Two side beams of a lifting frame need joining near each end, under the top plate. The joining piece also holds down the pallet supports. One design serves both ends, 600 a year.

Datum: middle of the piece at the plate's underside; y points to the lifter's end.

- Beam faces at x ±179, M6 screws at y ±9, 10 mm down.
- Pallet supports: M6 from above at x ±145, pulling up to 1.3 kN each.
- Centring cone: M6 at y −10.
- Roller bracket against the face at y 17.5: M6 at x ±30, 10 mm down, 650 N sideways.
- A nut's flange comes to y −17.5, 18 mm below the plate.
- A motor's encoder comes within 20.1 mm of the plate.
- At x 165 to 177 a ramp lies 18.2 mm down at y 17.5, falling 1:3 towards the middle.

Dry halls; keep it light.

The space allows a bar up to 35 mm wide and 20.1 mm deep, and 35 × 20 mm is a flat bar that fits. Its depth gives the vertical M6 screws a long thread.

The support screw pulls 1.3 kN close to the beam, so bending is mild: with both supports pulling, 44 Nm at the hole, on 1930 mm³, is 23 MPa. Aluminium is ample and weighs 0.7 kg, against 2 kg in steel.

At full depth the outer lower corners would cut 1.8 mm into the ramps. A pocket 24 × 11 mm and 3.5 mm deep under each end leaves 1.7 mm clear. It misses the end threads, which lie 10 mm down.

The bar is sawn, relieved on the mill, drilled and tapped in a jig, and anodised. End and bracket threads are 17 mm deep, nearly three diameters, as suits aluminium. Each piece has all the threads, so the same one turned round fits the other end.

CAD program (CadQuery, mm):

```python
"""Tie. Joins the beams, and has the threads for the rails, a centring cone and the guide hanger.
The origin is the bar's centre, 10 below the plate's underside."""

import cadquery as cq

PITCH = {3: 0.5, 4: 0.7, 5: 0.8, 6: 1.0, 8: 1.25}
TIE_Y, RAIL_SCREW_X, BEAM_X, CONE_Y = 235, 145, 184, 225
BEAM_T = 10
TIE_W, TIE_H, TIE_SCREW_Y, TIE_THREAD = 35, 20, 9, 17
TIE_L = 2 * BEAM_X - BEAM_T
TIE_RELIEF, TIE_RELIEF_R = (24, 11, 3.5), 8  # under each end, 1.7 clear of the rear ramps
HANGER_SCREW_X = 30


def tapped(body, face, points, d, depth):
    """Blind threads at the points of a face, drilled three pitches deeper."""
    for diameter, deep in ((d, depth), (d - PITCH[d], depth + 3 * PITCH[d])):
        body = body.faces(face).workplane(origin=(0, 0, 0)).pushPoints(points).hole(diameter, deep)
    return body


relief = (
    cq.Workplane("XY", origin=(0, 0, -TIE_H / 2))
    .pushPoints([(s * TIE_L / 2, TIE_W / 2) for s in (1, -1)])
    .rect(2 * TIE_RELIEF[0], 2 * TIE_RELIEF[1])
    .extrude(TIE_RELIEF[2])
    .edges("|Z")
    .fillet(TIE_RELIEF_R)
)

part = (
    cq.Workplane("XY")
    .box(TIE_L, TIE_W, TIE_H)
    .cut(relief)
    .faces(">Z")
    .workplane(origin=(0, 0, 0))
    .pushPoints([(-RAIL_SCREW_X, 0), (RAIL_SCREW_X, 0), (0, CONE_Y - TIE_Y)])
    .hole(6)
)
for end in (">X", "<X"):
    part = tapped(part, end, [(k * TIE_SCREW_Y, 0) for k in (1, -1)], 6, TIE_THREAD)
part = tapped(part, ">Y", [(s * HANGER_SCREW_X, 0) for s in (1, -1)], 6, TIE_THREAD)

result = part
```
